Two leads leave the steel body of an engine-mounted actuator through a slot, which has to be closed against oil and spray. Datum: the body's outer face, at the slot's centre.

- Slot: round-ended, 10 x 6 mm, 7.8 deep; a potted lug closes its inner end.
- Leads: two, 1.6 mm across, 4 mm apart along the slot and 1 mm off its centre line, towards the body's rim.
- The leads come from the lug across the slot's short side, 9.5 mm deep, and turn outward with a 4.8 mm bend radius.
- Outside they bend again towards a clip and must not chafe on the slot's edge.
- It must stay in by itself, under shaking, from -40 to +110 °C.
- 1,200 a year.

FKM stands the oil and heat. It must be a low-temperature grade: ordinary FKM stiffens from about -20 °C and would no longer press on slot and leads at -40 °C. The shape, with two small bores and a curved throat, calls for a mould.

The body is 10.7 x 6.7 mm, 0.7 more than the slot each way. That squeeze seals it, holds it in, and closes the two 1.6 mm bores on the leads. A 0.5 mm chamfer at the inner end helps it start.

At 7.8 mm it is as long as the slot, so it rests on the lug and can't be pushed through. Its inner end is cut away to a rounded throat that follows the leads' 4.8 mm bend. They lie over rubber there instead of being nipped at a bore's edge.

Outside, a snout 3.4 mm wide stands out 1.5 mm round both leads and keeps them off the steel where they turn towards the clip. The mould parts at the snout's shoulder, so no flash crosses the sealing band.

The part in CadQuery (millimetres):

```python
"""Grommet."""

import cadquery as cq

LEAD_IN = 0.5
BODY_AT = 70
SLOT_R, SLOT_L, SLOT_W = 31, 10, 6                          # the slot: its centre's distance from the body's axis, length and width
CHANNEL_AT = 62.4
LUG_PLAY = 0.2
LEAD_D = 1.6
LEAD_BEND = 4.8
LEAD_PITCH, LEAD_R, SPLICE_AT = 4, 32, 60.5
GROMMET_L, GROMMET_SQUEEZE, SNOUT_W, SNOUT_L = BODY_AT - CHANNEL_AT + LUG_PLAY, 0.7, 3.4, 1.5    # it reaches the lug

snout = (
    cq.Workplane("XY", origin=(0, LEAD_R - SLOT_R, 0))
    .slot2D(LEAD_PITCH + SNOUT_W, SNOUT_W)
    .extrude(-SNOUT_L)
)

# a throat that the leads bend over
bend = cq.Workplane("YZ", origin=(0, LEAD_R - SLOT_R - LEAD_BEND, BODY_AT - SPLICE_AT - LEAD_BEND))
throat = (
    bend.rect(LEAD_BEND + LEAD_D / 2, LEAD_BEND, centered=False)
    .extrude((LEAD_PITCH + LEAD_D) / 2, both=True)
    .cut(bend.circle(LEAD_BEND - LEAD_D / 2).extrude((LEAD_PITCH + LEAD_D) / 2, both=True))
)

grommet = (
    cq.Workplane("XY")
    .slot2D(SLOT_L + GROMMET_SQUEEZE, SLOT_W + GROMMET_SQUEEZE)
    .extrude(GROMMET_L)
    .faces(">Z").edges().chamfer(LEAD_IN)
    .union(snout)
    .copyWorkplane(cq.Workplane("XY", origin=(0, LEAD_R - SLOT_R, GROMMET_L)))
    .rarray(LEAD_PITCH, 1, 2, 1)
    .hole(LEAD_D)
    .cut(throat)
)

result = grommet
```
